- Carries a steel test peg below a robot's force sensor, so that peg and disc come off as one when another tool is fitted.
- Mating face above: flat, 63 mm across, with four M6 threads, 8.5 deep, on a 50 mm circle, and an 8 mm bore on the axis.
- Peg: a 7.95 mm shank, 8 long, above a collar 14 across. The shank must also reach into the bore above, to be centred there.
- Loads at the peg: 200 N along it, either way, and 80 N sideways at its tip, 62 below the disc.
- Screw heads may not stand out past the 63 mm face.
- Dry indoor use, handled by students. 1,000 a year.

The disc has only to clamp the peg square, so it is a plain turned plate of 6061, drilled, tumbled and anodised.

At 4 mm thick it uses half of the shank and leaves the other half to enter the bore above, which does the centring. The peg is bonded in an 8 mm hole. Pushing goes through the collar into the disc's face; pulling at 200 N shears π × 8 × 4 = 100 mm² of adhesive at 2 MPa.

Four 6.6 holes on the 50 mm circle pass the screws. With 10 mm heads these reach a radius of 30, so the disc is 60 across: just enough to seat them, and 1.5 inside the face above. An M6 × 12 with a spring washer of 1.6 then has 6.4 mm of thread. The upper rim has a 0.8 chamfer.

The model, in build123d:

```python
"""Peg disc."""

import math
from build123d import *

CLEARANCE = {2.5: 2.9, 3: 3.4, 4: 4.5, 5: 5.5, 6: 6.6, 8: 9}
ISO_R = 25
DISC_R = 30
DISC_T = 4
PEG_SHANK = 8


def polar(r, angle):
    return r * math.cos(math.radians(angle)), r * math.sin(math.radians(angle))


def circle_of(r, count, start=0):
    return [polar(r, start + 360 * k / count) for k in range(count)]


def edges_of(points, closed=True):
    """(start, end, centre) along a polygon. A third number breaks that corner: a chamfer if positive, a radius if negative."""
    stops = []
    for k, point in enumerate(points):
        here = Vector(point[:2])
        if len(point) == 2 or not closed and k in (0, len(points) - 1):
            stops.append((here, None))
            continue
        back, on = ((Vector(points[i % len(points)][:2]) - here).normalized() for i in (k - 1, k + 1))
        half, size = math.acos(back.dot(on)) / 2, point[2]
        leg = size if size > 0 else -size / math.tan(half)
        centre = None if size > 0 else here - (back + on).normalized() * size / math.sin(half)
        stops += [(here + back * leg, None), (here + on * leg, centre)]
    ends = stops[1:] + stops[:1] * closed
    return [(a, b, centre) for (a, _), (b, centre) in zip(stops, ends) if (b - a).length > 1e-6]


def outline(points, plane=Plane.XZ):
    """A closed sketch; on XZ it is the half section (radius, z) of a round piece."""
    with BuildSketch(plane) as sketch:
        with BuildLine():
            for a, b, centre in edges_of(points):
                if centre is None:
                    Line(a, b)
                else:
                    ThreePointArc(a, centre + ((a + b) / 2 - centre).normalized() * (a - centre).length, b)
        make_face()
    return sketch.sketch


DISC_OUTSIDE = [(DISC_R, 0), (DISC_R, DISC_T, 0.8)]

with BuildPart() as piece:
    revolve(outline([(PEG_SHANK / 2, 0), *DISC_OUTSIDE, (PEG_SHANK / 2, DISC_T)]), Axis.Z)
    with Locations(circle_of(ISO_R, 4)):
        Hole(CLEARANCE[6] / 2)

result = piece.part
```
